A belt pulley outside a robot's wrist must turn a mitre gear inside it. You design the shaft. Distances count outward from the point where the two gear axes meet:
- mitre gear, module 1.25, 20 teeth 6 mm wide, 8 mm bore, 10 to 25 mm, for a 2 × 2 × 10 key; a shim of 0.3 to 0.7 mm behind it sets the mesh
- ball bearings 12 × 24 × 6 mm at 28 to 34 and 58 to 64 mm
- hardened ring for a lip seal, 10 mm bore, 64 to 80 mm
- pulley, 10 mm bore, 80 to 92.5 mm, for a 3 × 3 × 10 key

Gear and pulley must both be held endways. The second gear's shaft crosses in front, so whatever holds the gear may reach in to 5 mm at most. The motor can put 3.2 N m on the shaft, at up to 5500 rpm, reversing. The inner part runs in grease. We build 300 robots a year with one each.

The shaft steps up from both ends to a 15 mm collar between the bearings, so everything threads on from its own side. The collar is 24 mm long and sets the distance of the inner rings. The bearing seats are 12.01 mm, a light press.

The outer seat stops at 63.8 mm, 0.2 mm inside its bearing. A screw in the outer end can then clamp pulley, seal ring and bearing in one stack against the collar. For the same reason the shaft ends at 92 mm, 0.5 mm short of the pulley's face. The outer thread is M4, the inner M3.

The weakest place is the 8 mm end under its keyseat. With about 6.8 mm left, 3.2 N m gives 16 × 3200 / (π × 6.8³) = 52 MPa of shear. The teeth also bend it: they meet on average 10.4 mm from both axes, so they push with 3200 / 10.4 = 308 N, 12.6 mm from the keyseat's outer end at 23 mm. That adds 32 × 308 × 12.6 / (π × 6.8³) = 126 MPa of bending, which reverses as the shaft turns. Together they make √(126² + 3 × 52²) = 155 MPa before the effects of notch and M3 thread. The M3 hole ends at 20 mm, short of this place, but the notch counts: for a keyed shaft, handbooks raise the stresses of the full 8 mm, here 77 MPa of bending and 32 MPa of shear, about 2.6 and 1.6 times. That makes √(200² + 3 × 51²) = 219 MPa. Plain C45 stands about 280 MPa of reversed bending, only 1.3 times as much. So the shaft must be turned from C45 bought quenched and tempered, which stands about 350 MPa, 1.6 times as much, and needs no hardening afterwards. The lip seal runs on the bought ring, so the shaft itself needs no ground track.

The model, in FreeCAD:

```python
"""Cross shaft."""

import math
import FreeCAD as App
import Part
from FreeCAD import Vector

UNDER = App.Placement(Vector(0, 0, 0), App.Rotation(Vector(1, 0, 0), 180))


def spun(profile):
    """A profile of corners (radius, z), revolved about the z axis."""
    points = [Vector(r, 0, z) for r, z in profile]
    face = Part.Face(Part.makePolygon(points + points[:1]))
    return face.revolve(Vector(0, 0, 0), Vector(0, 0, 1), 360)


PITCH = {3: 0.5, 4: 0.7}
TAP_DRILL = {3: 2.5, 4: 3.3}
POINT = 140  # drill point angle


def point_of(d):
    return d / 2 / math.tan(math.radians(POINT / 2))


def tap(d, top, floor):
    """A tapped hole, with the hole that is drilled for its thread."""
    core, core_floor = TAP_DRILL[d], floor - 2 * PITCH[d]
    top += 0.5
    return spun([(0, top), (d / 2, top), (d / 2, floor), (core / 2, floor),
                 (core / 2, core_floor), (0, core_floor - point_of(core))])


def keyseat(x0, x1, width, top, floor):
    """A round-ended slot along x."""
    r = width / 2
    a, b = Vector(x0 + r, -r, floor), Vector(x1 - r, -r, floor)
    c, d = Vector(x1 - r, r, floor), Vector(x0 + r, r, floor)
    wire = Part.Wire([
        Part.LineSegment(a, b).toShape(),
        Part.Arc(b, Vector(x1, 0, floor), c).toShape(),
        Part.LineSegment(c, d).toShape(),
        Part.Arc(d, Vector(x0, 0, floor), a).toShape(),
    ])
    return Part.Face(wire).extrude(Vector(0, 0, top + 1 - floor))


FIT = 0.04  # the seats of gear and pulley are half of this under their bores
LIGHT_PRESS = 0.01
KEY_SEAT = {2: (1.2, 1), 3: (1.8, 1.4)}  # DIN 6885: depth in the shaft, in the hub
PULLEY_SHAFT, PULLEY_KEY, MITRE_BORE, MITRE_KEY = 10, 3, 8, 2
MITRE_FRONT = 10
MITRE_BACK = 25
BEARING_6901 = (12, 24, 6)
GEAR_SHIM = (8, 14, 0.5)
# faces a shaft's key, with x along the shaft
KEY_PLANE = App.Placement(Vector(0, 0, 0), App.Rotation(Vector(0, 0, 1), Vector(0, -1, 0), Vector(1, 0, 0), "ZXY"))
PULLEY_END = 92.5
MITRE_BEARING, OUTER_BEARING, MITRE_KEY_AT = MITRE_BACK + 3, 58, (MITRE_FRONT + 3, MITRE_FRONT + 13)
BEARING_WIDE = BEARING_6901[2]


def mitre_shaft(shoulder, end, d, key, screw):
    """A shaft with a mitre gear at its inner end, with its tapped ends and keyseats."""
    start = MITRE_FRONT + 0.5
    seat = (MITRE_BORE - FIT / 2) / 2
    outer = (d - FIT / 2) / 2
    journal = (BEARING_6901[0] + LIGHT_PRESS) / 2
    back = MITRE_BACK + GEAR_SHIM[2]
    shaft = spun([
        (0, start), (seat - 0.4, start), (seat, start + 0.4), (seat, back),
        (journal - 0.4, back), (journal, back + 0.4), (journal, MITRE_BEARING + BEARING_WIDE),
        (7.5, MITRE_BEARING + BEARING_WIDE), (7.5, OUTER_BEARING),
        (journal, OUTER_BEARING), (journal, shoulder - 0.3), (journal - 0.3, shoulder),
        (outer, shoulder), (outer, end - 0.4), (outer - 0.4, end), (0, end),
    ])
    gear_key = keyseat(*MITRE_KEY_AT, MITRE_KEY, seat, MITRE_BORE / 2 - KEY_SEAT[MITRE_KEY][0])
    outer_key = keyseat(end - 11, end - 1, key, outer, d / 2 - KEY_SEAT[key][0])
    gear_screw = tap(3, -start, -start - 8)
    end_screw = tap(screw, end, end - 2 * screw - 2.5)
    return shaft.cut([
        gear_key.transformed(KEY_PLANE.toMatrix()),
        outer_key.transformed(KEY_PLANE.toMatrix()),
        gear_screw.transformed(UNDER.toMatrix()),
        end_screw,
    ])


CROSS_SHAFT_END = PULLEY_END - 0.5

result = mitre_shaft(OUTER_BEARING + BEARING_WIDE - 0.2, CROSS_SHAFT_END, PULLEY_SHAFT, PULLEY_KEY, 4)
Part.show(result)
```
